Two thin ABS half shells form a robot's head, and something behind their seam must line them up and hold them together. Datum: the centre of the head.

- The seam lies on the upright plane through both ears.
- Inside, the shells are a ball of 142 mm radius. On each side an ear bulges out to 165 mm, with a smooth transition.
- From below, a cup is bonded into the head. Its rim reaches up to 60 degrees below the ears' level, seen from the centre.
- Cables and cameras use the middle; keep 110 mm round the centre free.

The joint is filled and painted over, so it must not open when someone lifts the head by its shell. 300 a year.

The seam needs a land on both sides, in the same plastic, so that adhesive and shells behave alike. I cut one flat rib from 20 mm ABS sheet. It straddles the seam and gives each shell 10 mm to bond to.

Its back follows the inside of ball and ears, 0.1 mm short of the shells at its edges for the adhesive. At the seam the gap grows to 1 mm at the ears' tips, because the shells curve away from the flat rib; the adhesive must fill that. The program draws the back as arcs through points 1.2 degrees apart, seen from the centre. At 4.6 degrees the arcs would miss the turn from ear to ball: they would leave up to 1.5 mm just below the ears' tips, and 16 to 21 degrees below the ears' level the rib's edges would reach 0.1 mm into the shells. At 1.2 degrees the arcs take about half of the 0.1 mm there at most, and the rib clears the shells. As it is cut to shape, it also pulls two slightly warped halves onto the same outline.

The rib is 20 mm deep, so its inner edge runs about 122 mm from the centre over the ball and leaves the middle free.

It reaches over the crown in one piece and ends 58 degrees below the ears on each side. That is 2 degrees, or 5 mm, short of the cup's rim, and from there the cup joins the halves.

CAD program (CadQuery, mm):

```python
"""Head rib, drawn lying flat: x runs across the head and y is the height above the floor.

The centre of the head is at x = 0, y = 1455, and the seam at z = 10.
"""

import math
import cadquery as cq

WALL = 3
BOND = 0.1
RIB = (20, 20)
HEAD_RIB_END = 58
HEAD_Z, HEAD_R = 1455, 145
EAR_X, EAR_R, EAR_BLEND = 168, 56, 70


def in_head(x, r, inset=0):
    """Whether a point at x along the ear axis and r away from it lies in the ball, the ear domes or the blends between them."""
    x = abs(x)
    ball, ear, blend = HEAD_R - inset, EAR_R - inset, EAR_BLEND + inset
    ear_x = EAR_X - EAR_R
    if math.hypot(x, r) <= ball or math.hypot(x - ear_x, r) <= ear:
        return True
    # centre of the blend, which touches both ball and ear
    blend_x = ((ball + blend) ** 2 - (ear + blend) ** 2 + ear_x**2) / (2 * ear_x)
    blend_r = math.sqrt((ball + blend) ** 2 - blend_x**2)
    between = r * blend_x < x * blend_r and (x - ear_x) * blend_r < r * (blend_x - ear_x)
    return between and math.hypot(x - blend_x, r - blend_r) >= blend


def spread(start, end, count):
    return [start + (end - start) * k / (count - 1) for k in range(count)]


def bearing(degrees):
    return cq.Vector(math.cos(math.radians(degrees)), math.sin(math.radians(degrees)))


def inner_points(level, ways, gap=BOND):
    """Where rays from the centre of the head, at a distance level from the seam, come within a bond line of the shells."""
    points = []
    for way in ways:
        inside, outside = 0, EAR_X
        for _ in range(60):
            run = (inside + outside) / 2
            if in_head(run * way.x, math.hypot(run * way.y, level), WALL):
                inside = run
            else:
                outside = run
        points.append(cq.Vector(0, HEAD_Z) + way * (inside - gap))
    return points


def arcs_through(sketch, points):
    """An arc through each three points in turn, or a line where they run straight."""
    for a, b, c in zip(points[::2], points[1::2], points[2::2]):
        if (b - a).cross((c - a).normalized()).Length > 0.02:
            sketch = sketch.threePointArc((b.x, b.y), (c.x, c.y))
        else:
            sketch = sketch.lineTo(c.x, c.y)
    return sketch


def rib(points, section):
    """A flat rib whose back runs anticlockwise through the points."""
    ways = [(points[min(k + 1, len(points) - 1)] - points[max(k - 1, 0)]).normalized() for k in range(len(points))]
    inner = [point + cq.Vector(-way.y, way.x) * section[1] for point, way in zip(points, ways)]
    sketch = cq.Workplane("XY").moveTo(points[0].x, points[0].y)
    sketch = arcs_through(sketch, points).lineTo(inner[-1].x, inner[-1].y)
    return arcs_through(sketch, inner[::-1]).close().extrude(section[0])


ways = [bearing(angle) for angle in spread(-HEAD_RIB_END, 180 + HEAD_RIB_END, 257)]  # so close that the arcs clear the shells where ear turns into ball
section = RIB

result = rib(inner_points(section[0] / 2, ways), section)
```
